The upright rear wall of a driverless stacker's body joins mast, legs and side walls. Positions are (y, z) in mm from the centre line and floor; the door is at negative y.
- Side walls: inner faces y ±447, z 30 to 1078. Cover above: inside y ±460, z 1277, corners about R32.
- Legs pass below, y to ±337, z to 72.
- Mast pads: M16 threads (±272, 1010 and 1110), 16 mm dowels (±272, 1043 and 1077). Each pad brings 31 kN shear and up to 6 kN pull.
- Ledges: two bars, 60 deep and 20 high, welded to the face away from the mast and to both side walls, tops at z 369 and 985. They stiffen the wall.
- Door's inner face: y −452, z 368 to 958.
- Grommets for 26 mm holes: (±330, 243), (±272, 1150), (60, 89). Shackles: (±350, 1240).
- Screws: M8, through to the cover (±395, 1255); M10 (−110, 808); M6 (±233, 1112 and 1243); M5 (−427, 722), (−409, 778), (±432, 44). Sensor M12 x 1: (0, 168).
- 150 a year, indoors.

The mast's shear decides the thickness. Two 16 mm dowels share 31 kN at each pad, so a 10 mm plate sees 31,000 / (2 x 16 x 10) = 97 MPa of bearing pressure, which S355 carries. The M16 bolts pass through 17.5 mm holes, so they clamp and take the pull but not the shear. The pull would bow a bare plate, so the upper ledge takes it to the side walls: 6,000 x (447 - 272) = 1,050,000 N mm on a section of 20 x 60² / 6 = 12,000 mm³ makes 88 MPa, even if the plate gave no help. The dowel holes are finished together with the pads once the mast stands plumb.

One laser-cut plate does the whole job but for that stiffening. It is 894 wide between the side walls and widens to 917.6 above them, where it fills the cover with about 2 mm to spare. Its top corners follow the cover's rounding. A slot 674 wide lets the legs through. On the door side the edge steps out to y = −452, so that the door shuts against it.

The 26 mm holes serve grommets and shackles alike. The M5, M6, M10 and sensor threads are drilled and tapped straight into the plate in a jig. The two M8 screws pass through 9 mm holes.

CAD program (build123d, mm):

```python
"""Bulkhead."""

from build123d import *

SIDES = (-1, 1)
CUT = Mode.SUBTRACT
CLEAR = {3: 3.4, 4: 4.5, 5: 5.5, 6: 6.6, 8: 9, 10: 11, 12: 13.5, 16: 17.5}
WAY = {"+x": (1, 0, 0), "-x": (-1, 0, 0), "+y": (0, 1, 0), "-y": (0, -1, 0), "+z": (0, 0, 1), "-z": (0, 0, -1)}
BODY_HALF = 455
SHELL_T = 8
INNER_HALF = BODY_HALF - SHELL_T
SKIRT_Z = 30
WALL_TOP = 1078
BULKHEAD_T, BULKHEAD_TOP = 10, 1276
LEG_Z = (22, 72)
LEG_ROOT_Y = 337
LEDGE_TOPS = (369, 985)
HOSE_Z, MAST_CABLE_Z, MAST_CABLE_Y, HOME_SWITCH_Z = 240, 1150, 272, 168
HEIGHT_CABLE_HOLE = (60, 89)
SLING_Y, SLING_Z = 350, 1240  # holes for two shackles
BUMPER_Z = (30, 58)
END_CAP_SCREW_Y = 432
DOOR_Z = (367, 959)
DOOR_T = 3
LATCH_Y = -418
LATCH_Z = 750
LATCH_HOLES = [(LATCH_Y + s * 9, LATCH_Z + s * 28) for s in SIDES]
COVER_T = 4.2
COVER_HALF = 465
COVER_EDGE_R = 36
HOOD_BLOCK_Y = 395
HOOD_SCREW_Z = 1255
CHANNEL_H = 40
OUTER_Y = 292
PAD_Z = 1060
PAD_HOLES = (-50, 50)
PAD_PINS = (-17, 17)
PAD_PIN_D = 16
PAD_Y = OUTER_Y - CHANNEL_H / 2
CYLINDER_Y = 330
BATTERY_H = 420
BATTERY_HANDLE_YS = (-130, 150)
RUNNER_T = 3
BATTERY_Z = LEDGE_TOPS[0] + RUNNER_T
BATTERY_STOP = (BATTERY_HANDLE_YS[0] + 20, BATTERY_Z + BATTERY_H + 16)  # this screw meets the far handle when the battery is 250 out
CONTROL_HOLES = [(s * 233, z) for s in SIDES for z in (1112, 1243)]


def at(x, y, z, way="+z"):
    """A place whose own z points the given way."""
    return Plane((x, y, z), x_dir=(0, 1, 0) if way[1] == "x" else (1, 0, 0), z_dir=WAY[way]).location


def point(axis, along, place):
    """The point at a place, given in the two other coordinates, along an axis."""
    k = "xyz".index(axis)
    return (*place[:k], along, *place[k:])


def about(middle, size):
    return middle - size / 2, middle + size / 2


def block(xs, ys, zs, mode=Mode.ADD):
    with Locations(tuple(min(span) for span in (xs, ys, zs))):
        Box(*(abs(b - a) for a, b in (xs, ys, zs)), align=Align.MIN, mode=mode)


def rounds(d, axis, span, places=((0, 0),), mode=Mode.ADD):
    with Locations(*(at(*point(axis, sum(span) / 2, place), "+" + axis) for place in places)):
        Cylinder(d / 2, abs(span[1] - span[0]), mode=mode)


def holes(d, axis, span, places=((0, 0),)):
    rounds(d, axis, span, places, CUT)


BUMPER_MID = sum(BUMPER_Z) / 2
PAD_BOLTS, PAD_DOWELS = ([(s * PAD_Y, PAD_Z + dz) for s in SIDES for dz in heights] for heights in (PAD_HOLES, PAD_PINS))
SLING_HOLES, END_CAP_SCREWS = ([(s * y, z) for s in SIDES] for y, z in ((SLING_Y, SLING_Z), (END_CAP_SCREW_Y, BUMPER_MID)))
BULKHEAD_GROMMETS = [(s * y, z) for y, z in ((CYLINDER_Y, HOSE_Z + 3), (MAST_CABLE_Y, MAST_CABLE_Z)) for s in SIDES] + [HEIGHT_CABLE_HOLE]
GROMMET_HOLE = 26

span, hood = (-BULKHEAD_T, 0), COVER_HALF - COVER_T - 2
with BuildPart() as part:
    block(span, about(0, 2 * INNER_HALF), (SKIRT_Z, WALL_TOP))
    block(span, about(0, 2 * hood), (WALL_TOP, BULKHEAD_TOP))
    fillet(part.edges().filter_by(Axis.X).group_by(Axis.Z)[-1], COVER_EDGE_R - COVER_T)
    block(span, (-INNER_HALF, DOOR_T - BODY_HALF), (DOOR_Z[0] + 3, DOOR_Z[1] - 3))  # the door shuts on this edge
    block(span, about(0, 2 * LEG_ROOT_Y), (SKIRT_Z, LEG_Z[1]), CUT)
    holes(GROMMET_HOLE, "x", span, BULKHEAD_GROMMETS + SLING_HOLES)
    holes(CLEAR[16], "x", span, PAD_BOLTS)
    holes(PAD_PIN_D, "x", span, PAD_DOWELS)
    holes(CLEAR[8], "x", span, [(s * HOOD_BLOCK_Y, HOOD_SCREW_Z) for s in SIDES])
    holes(12, "x", span, [(0, HOME_SWITCH_Z)])
    holes(10, "x", span, [BATTERY_STOP])
    holes(6, "x", span, CONTROL_HOLES)
    holes(5, "x", span, LATCH_HOLES + END_CAP_SCREWS)

result = part.part
```
